- Rides up and down by 370 mm behind a pod port's cover, and carries the slide that closes the port's door. 50 a year.
- Datum: the port's middle, the nut block's face, and the level on which the slide's rails sit.
- Nut block: two M4, 75 right, 28 and 40 below.
- Lift guide, behind a 23 mm spacer: four M4, 47 and 73 left, 39 and 109 below.
- Rails: two, 15 wide, 92 long, 33 either side of the middle, running forward from the face. Each has two M4, 16 and 76 forward. The slide's plate passes 24 above their level.
- Air cylinder: 29 square, between the rails, rod axis 8.5 above the level. Two M4 from below: 10.5 left and 20 forward, 10.5 right and 60 forward. Its three thin lines go down 88 forward.
- Load, door closed: 80 N backward, 407 above the level, and about 10 kg centred 60 behind the face.
- The cover's inside is 96 forward.

An upright face must meet nut and guide, and a level one must carry the rails. Sawn aluminium angle gives both without a joint and with little to mill away. Both legs are 12 mm thick. The rail and cylinder seats are cut in one holding, so that they lie parallel.

With the door closed, the shelf's root bears about 80 × 0.41 + 98 × 0.07 = 40 N m. Counting only the strips beside the cylinder, less their screw holes, the stress is 40,000 / (2 × 26 × 11² / 6) = 38 MPa, far below what 6061-T6 bears.

The rails lie in slots 1 mm deep and 15.1 wide, and are pushed against one flank as they are screwed down. The cylinder is 29 mm high but has only 24 above the rails' level. A groove 7 mm deep sinks it until it clears the slide's plate by 1 mm. A 14 mm notch in the front edge lets its lines down. The upright leg's lower corner under the nut is cut off at a slant, as nothing is fastened there.

CAD program (OpenSCAD, mm):

```openscad
// Door carriage. An angle: its upright leg joins nut and guide blocks. On the other, two rails take the door's weight and the moment of closing.
// Origin: the middle of the port's face, on the floor; y points back. The nut block's face lies at y = -44, the rails' level at z = 289.

$fn = 96;
eps = 0.1;

SLOT_PLAY = 0.1;  // of a rail in its milled slot; it is pushed against one flank while it is screwed down
M4 = 4;
M4_CLEARANCE = 4.5;
HOUSING_LENGTH = 60;
NUT_MIDDLE = 25;
RAIL_WIDTH = 15;
RAIL_PITCH = 60;
RAIL_SUNK = 1;
CYLINDER_SIDE = 29;
CYLINDER_CAP = 10;
DOOR_BACK = 50;
CLOSING_RAIL = 92;
CLOSING_GAUGE = 66;
CLOSING_Y = -90;
CYLINDER_SUNK = 7;  // the cylinder lies in a groove between the rails
DOOR_CARRIAGE_Z = [150, 290];
DOOR_NUT = [75, 170 + HOUSING_LENGTH + NUT_MIDDLE];  // x, z
DOOR_BLOCKS = [-60, 405 - 190];  // x, z
CARRIAGE_NOTCH_Y = -132;
THICKNESS = 12;

low = DOOR_CARRIAGE_Z[0];
high = DOOR_CARRIAGE_Z[1];
front = CLOSING_Y - CLOSING_RAIL / 2;
back = CLOSING_Y + CLOSING_RAIL / 2;

// The two places that lie half to each side of the middle.
function pm(half, middle = 0) = [middle - half, middle + half];

module leg() {
    translate([0, back, 0])
        rotate([90, 0, 0])
            linear_extrude(THICKNESS)
                polygon([[-80, low], [-40, low], [90, high - 56], [90, high], [-80, high]]);
}

module shelf() {
    width = CLOSING_GAUGE + 24;
    translate([-width / 2, front, high - THICKNESS])
        cube([width, CLOSING_RAIL, THICKNESS]);
}

// A groove in the top, from front to back.
module groove(x, width, depth) {
    translate([x - width / 2, front - eps, high - depth])
        cube([width, CLOSING_RAIL + 2 * eps, depth + eps]);
}

module line_notch() {
    translate([0, 0, high - THICKNESS - eps])
        linear_extrude(THICKNESS + 2 * eps)
            hull()
                for (y = [front, CARRIAGE_NOTCH_Y])
                    translate([0, y]) circle(d = 14);
}

// A clearance hole through the upright leg.
module leg_hole(x, z) {
    translate([x, back + eps, z])
        rotate([90, 0, 0])
            cylinder(d = M4_CLEARANCE, h = THICKNESS + 2 * eps);
}

// A hole through the shelf.
module shelf_hole(x, y, d) {
    translate([x, y, high - THICKNESS - eps])
        cylinder(d = d, h = THICKNESS + 2 * eps);
}

difference() {
    union() {
        leg();
        shelf();
    }

    for (x = pm(CLOSING_GAUGE / 2))
        groove(x, RAIL_WIDTH + SLOT_PLAY, RAIL_SUNK);
    groove(0, CYLINDER_SIDE + 1, CYLINDER_SUNK);
    line_notch();  // for the cylinder's lines

    // guide blocks
    for (x = pm(13, DOOR_BLOCKS[0]), z = pm(35, DOOR_BLOCKS[1]))
        leg_hole(x, z);

    // nut
    for (z = pm(6, DOOR_NUT[1]))
        leg_hole(DOOR_NUT[0], z);

    // cylinder, held at two opposite corners
    for (side = [-1, 1])
        shelf_hole(-side * 10.5, back - (DOOR_BACK + 3 * CYLINDER_CAP) / 2 + side * 20, M4_CLEARANCE);

    // tapped holes for the rails
    for (x = pm(CLOSING_GAUGE / 2), y = pm(RAIL_PITCH / 2, CLOSING_Y))
        shelf_hole(x, y, M4);
}
```
